Behind the camera pod of a racing quadcopter, a bracket must hold the video antenna's socket and the radio receiver's aerial.

Datum: the deck's top face on the centre line, y toward the rear from the craft's centre.
- The deck offers two M3 screws at (±9, 22.5), with heads 5.7 mm across.
- The SMA socket points rearward at x = 0, height 10. It needs a 6.5 mm hole in a face at y = 29.
- A rubber grommet for the aerial sits at x = -8, height 15, in the same face. It needs a 5 mm hole in 1.5 mm sheet, and its lip is 7 mm across.
- Propeller tips turn at deck height on circles of 63.4 mm radius about (±67.2, 67.2).
- The antenna's head, 70 mm from the socket, takes knocks of 15 N without bending the bracket for good.
- 1,000 a year.

Two faces at right angles make this a bent angle. The grommet asks for 1.5 mm sheet, and 5052-H32 aluminium bends well at an inside radius equal to that. It's laser cut, bent once and anodised.

The knock decides the width. At 25 mm, the section through the socket's hole keeps 18.5 mm: 15 x 70 / (18.5 x 1.5² / 6) = 150 MPa, against a yield of about 190 MPa. A wider plate would come nearer the propeller tips, which already pass 2.5 mm from its edge in plan.

The foot starts at y = 18.5, 4 mm in front of the screws. Behind them, the bend begins 2 mm clear of the heads. The upright face is 19 mm high, just enough to carry the grommet's whole lip. Free corners have 2 mm radii, kind to hands and leads.

The part in CadQuery (millimetres):

```python
"""Antenna plate."""

import cadquery as cq

POD_T = 2
WINDOW_R = 2
M3_HOLE = 3.2
POST_X = 9
POST_Y = 22.5
POST_L = 20
DECK_Z = POST_L
DECK_TOP = DECK_Z + POD_T
SMA_HOLE = 6.5
ANTENNA_PLATE_W, ANTENNA_PLATE_T, ANTENNA_BEND_R = 25, 1.5, 1.5  # an angle under the deck's rear screws
ANTENNA_FOOT_Y, ANTENNA_PLATE_Y, ANTENNA_PLATE_TOP = 18.5, 29, 41  # its toe, its inner face, its top
JACK_Z, AERIAL, GROMMET_HOLE = 32, (-8, 37), 5  # AERIAL is (x, height); this height, JACK_Z and ANTENNA_PLATE_TOP count from 22 below the deck's top face
SIDES = (-1, 1)

ANTENNA_FOOT_HOLES = [(s * POST_X, POST_Y) for s in SIDES]
ANTENNA_HOLES = [(SMA_HOLE, 0, JACK_Z - DECK_TOP), (GROMMET_HOLE, AERIAL[0], AERIAL[1] - DECK_TOP)]  # size, x, height over the deck

t, back, top = ANTENNA_PLATE_T, ANTENNA_PLATE_Y + ANTENNA_PLATE_T, ANTENNA_PLATE_TOP - DECK_TOP
plate = (
    cq.Workplane("YZ")
    .moveTo(ANTENNA_FOOT_Y, 0)
    .lineTo(back - ANTENNA_BEND_R - t, 0)
    .tangentArcPoint((back, ANTENNA_BEND_R + t), relative=False)
    .lineTo(back, top)
    .lineTo(ANTENNA_PLATE_Y, top)
    .lineTo(ANTENNA_PLATE_Y, t + ANTENNA_BEND_R)
    .tangentArcPoint((ANTENNA_PLATE_Y - ANTENNA_BEND_R, t), relative=False)
    .lineTo(ANTENNA_FOOT_Y, t)
    .close()
    .extrude(ANTENNA_PLATE_W / 2, both=True)
    .edges("(|Z and <Y) or (|Y and >Z)")
    .fillet(WINDOW_R)
)
plate = plate.cut(cq.Workplane("XY").pushPoints(ANTENNA_FOOT_HOLES).circle(M3_HOLE / 2).extrude(t))
for size, x, z in ANTENNA_HOLES:
    plate = plate.cut(cq.Workplane("XZ", origin=(0, back, 0)).moveTo(x, z).circle(size / 2).extrude(t))

result = plate
```
